- Clamps a flared PFA tube on the liquid port of a wet-bench pump.
- Datum: the collar of the port's fitting, measured towards the tube. From it runs a 1-20 UNEF outside thread, 11 mm long, then a 19.05 mm nose.
- The flare over that nose is 22.3 mm outside. From 18.65 mm it narrows at 45° to the tube's 19.05 mm; this cone is where it must be pressed.
- The nut is slid on before the tube is flared.
- At the 7.5 bar proof, pressure pulls the tube off with 285 mm² x 0.75 MPa = 214 N.
- It is tightened from outside by its grip, and again after the first hot run, because the tube creeps.
- Drips and fumes of hot acids and bases reach it, with liquid of up to 100 °C inside the tube. No metal.
- The lower port's axis is 28 mm above a flat plate, and fingers must get round the nut.
- Two per pump, 600 a year.

Any drip from the joint lands on this nut, so it is PTFE, which stands every acid and base here. PTFE cannot be injection moulded, so the nut is turned and then fluted.

Inside, a 45° cone follows the flare and presses it on the nose. They touch between 19.35 and 22.3 mm diameter, 97 mm² seen along the axis, so the 214 N pull adds 2.2 MPa. The hole behind is 19.35 mm, 0.15 mm a side over the tube, so the nut slides along it.

The nut starts 1.5 mm from the collar. That gap is what lets it be tightened again after the hot run.

It is 40 mm across and 22 mm long, which leaves 8 mm above the plate for fingers. Eight flutes, 2.5 mm deep, give the grip and leave 4.8 mm of wall outside the thread. They stop short of the thread's mouth, where a full round band of 4 mm remains.

The model, in FreeCAD:

```python
"""Flare nut."""

import FreeCAD as App
import Part
from FreeCAD import Vector

PLAY, EDGE = 0.3, 0.5
# liquid line flare
od, bore = 19.05, 15.8
thread_d, pitch = 25.4, 1.27
thread_l, nose_l, nut_l = 11, 7, 22
# grip
grip_d, flutes, flute_d, flute_circle = 40, 8, 10, 45
NUT_GAP, NUT_BAND = 1.5, 4


def core(d, pitch):
    """The tap drill."""
    return round(d - pitch, 1)


def flare_cone(r):
    """Height at radius r of the cone that the nut presses on, from the fitting's collar."""
    return thread_l + nose_l + 0.7 * (od - bore) + od / 2 - r


foot = Vector(0, 0, NUT_GAP)
top = NUT_GAP + nut_l

# body with its top edge broken
nut = Part.makeCylinder(grip_d / 2, nut_l, foot)
rim = [e for e in nut.Edges if abs(e.CenterOfMass.z - top) < 1e-6]
nut = nut.makeChamfer(EDGE, rim)

# room inside: thread, tap drill, flare cone and the tube's hole
r, hole = core(thread_d, pitch) / 2, (od + PLAY) / 2
z_r, z_hole = flare_cone(r), flare_cone(hole)
room = [
    Part.makeCylinder(thread_d / 2, thread_l + 2 - NUT_GAP, foot),
    Part.makeCylinder(r, z_r - NUT_GAP, foot),
    Part.makeCone(r, hole, z_hole - z_r, Vector(0, 0, z_r)),
    Part.makeCylinder(hole, nut_l, foot),
]
for tool in room:
    nut = nut.cut(tool)

# flutes around the grip, above the band
flute = Part.makeCylinder(flute_d / 2, nut_l, Vector(flute_circle / 2, 0, NUT_GAP + NUT_BAND))
for i in range(flutes):
    nut = nut.cut(flute.rotated(Vector(0, 0, 0), Vector(0, 0, 1), i * 360 / flutes))

result = nut.removeSplitter()
Part.show(result)
```
